- Keeps two telescoping channels of a server rail together while they are carried, and stops them at both ends of their travel.
- Datum: underside of the upper channel's web, which is 1.2 mm thick and has a 3.1 mm hole for this part.
- Directly below it run two rims of the lower channel, 1.2 mm thick, with a 4.5 mm slot between them.
- It enters through an opening 7 mm across the slot and 5.6 mm along it.
- At each end of the slot the lower channel's web has a square edge, 2.0 to 3.2 mm below the datum. This is the stop; nothing should reach deeper.
- It must slide freely by hand and never come loose from the upper channel.
- Load: the weight of the rear half, about 0.2 kg, and a hand's tug. 120,000 a year, indoors.

A screw could work loose and would need a thread in 1.2 mm sheet, so this is a shoulder rivet. Its 3 mm tail goes through the upper web and is rolled over. The tail is hollow, with a 2 mm bore, so it rolls easily, while the shank below stays solid.

The shank is 4.3 mm in the 4.5 mm slot, and 1.3 mm long, which leaves 0.1 mm over the rims' thickness. The head is 6.8 mm across. It passes the 7 mm opening although that is only 5.6 mm long, because the head's front and back are narrower there than the slot.

The head is 1.2 mm thick and so reaches 2.5 mm below the datum. It overlaps the web's edge by 0.5 mm, enough for a stop that sees only hand loads.

Such a small turned shape suits cold heading, in soft C10C steel, then tumbling and zinc plating.

CAD program (FreeCAD, mm):

```python
"""Guide stud. A shoulder rivet; origin on its shoulder. Its hollow tail is rolled over the upper channel's web."""

import FreeCAD as App
import Part
from FreeCAD import Vector

T = 1.2
PLAY = 0.2
SLOT_W = 4.5
KEYHOLE = 7
RIVET_D = 3
RIVET_HEAD = 4.5
RIVET_RIM_H = 0.5
EXT_PLAY = 0.1
GUIDE_BORE = 2
GUIDE_BORE_L = 1
GUIDE_D, GUIDE_L, GUIDE_HEAD, GUIDE_HEAD_H = SLOT_W - PLAY, T + EXT_PLAY, KEYHOLE - PLAY, 1.2
rolled = True

tail = RIVET_RIM_H * (RIVET_HEAD**2 - GUIDE_BORE**2) / (RIVET_D**2 - GUIDE_BORE**2)
end = [(RIVET_D / 2, T), (RIVET_HEAD / 2, T), (RIVET_HEAD / 2, T + RIVET_RIM_H)] if rolled else [(RIVET_D / 2, T + tail)]
points = [
    (0, -GUIDE_L - GUIDE_HEAD_H), (GUIDE_HEAD / 2, -GUIDE_L - GUIDE_HEAD_H), (GUIDE_HEAD / 2, -GUIDE_L),
    (GUIDE_D / 2, -GUIDE_L), (GUIDE_D / 2, 0), (RIVET_D / 2, 0), *end, (GUIDE_BORE / 2, end[-1][1]),
    (GUIDE_BORE / 2, T - GUIDE_BORE_L), (0, T - GUIDE_BORE_L),
]
profile = Part.makePolygon([Vector(x, 0, z) for x, z in points + points[:1]])
stud = Part.Face(profile).revolve(Vector(0, 0, 0), Vector(0, 0, 1), 360)

result = stud
Part.show(result)
```
